When a robot is lifted, or a drive wheel drops into a gap, the wheel's sprung arm swings down and needs a soft stop on the bottom plate. The arm ends in a round heel of 20 mm radius and 22 mm width, with a 14 mm slot that straddles a fixed 12 mm upright post; it must come to rest with its underside 10 mm above the plate, pressing with about 75 N from spring and wheel. The place is dry and indoors, and 120 are needed a year.

The stop has to sit under both cheeks of the slotted heel, and the post already stands between them. A ring around the post does that and centres itself. I cut it from 12 mm natural rubber sheet, so the sheet's thickness sets the height at which the heel first touches.

The bore is 12.2 mm, an easy fit on the post. The outside is 28 mm. The cheeks land 7 to 11 mm from the axis, and the ring reaches from 6 to 14 mm, so rubber supports their whole width.

Only the two cheeks press on the ring, each 4 mm wide, and the round heel sinks in until they carry the load. In rubber of 60 Shore A, with a modulus of about 4 MPa, that takes about 2.3 mm: the contact is then 18.6 mm long, and 75 N over 2 × 4 × 18.6 = 149 mm² is 0.50 MPa. This squeezes 12 mm of rubber by 1.5 mm on average, which is two thirds of the 2.3 mm at the deepest point.

So the heel rests at 12 − 2.3 = 9.7 mm above the plate, which is about the 10 mm needed. A 10 mm sheet would meet the heel at that height but not hold it there: the heel would sink in about 2 mm and rest at about 8 mm, 2 mm too low. Natural rubber suits this because it springs back well, and there is no oil or sun here to age it.

CAD program (build123d, mm):

```python
"""Buffer."""

from build123d import *

GUIDE_D = 12
BUFFER_D = 28
BUFFER_T = 12  # the heel sinks in about 2.3 and rests at about 10
STANDING = (Align.CENTER, Align.CENTER, Align.MIN)
CUT = Mode.SUBTRACT


def rod(d, z0, z1, places=((0, 0),), mode=Mode.ADD):
    """Upright cylinders from z0 to z1."""
    with Locations(*[(x, y, min(z0, z1)) for x, y in places]):
        Cylinder(d / 2, abs(z1 - z0), align=STANDING, mode=mode)


with BuildPart() as buffer:
    rod(BUFFER_D, 0, BUFFER_T)
    rod(GUIDE_D + 0.2, 0, BUFFER_T, mode=CUT)

result = buffer.part
```
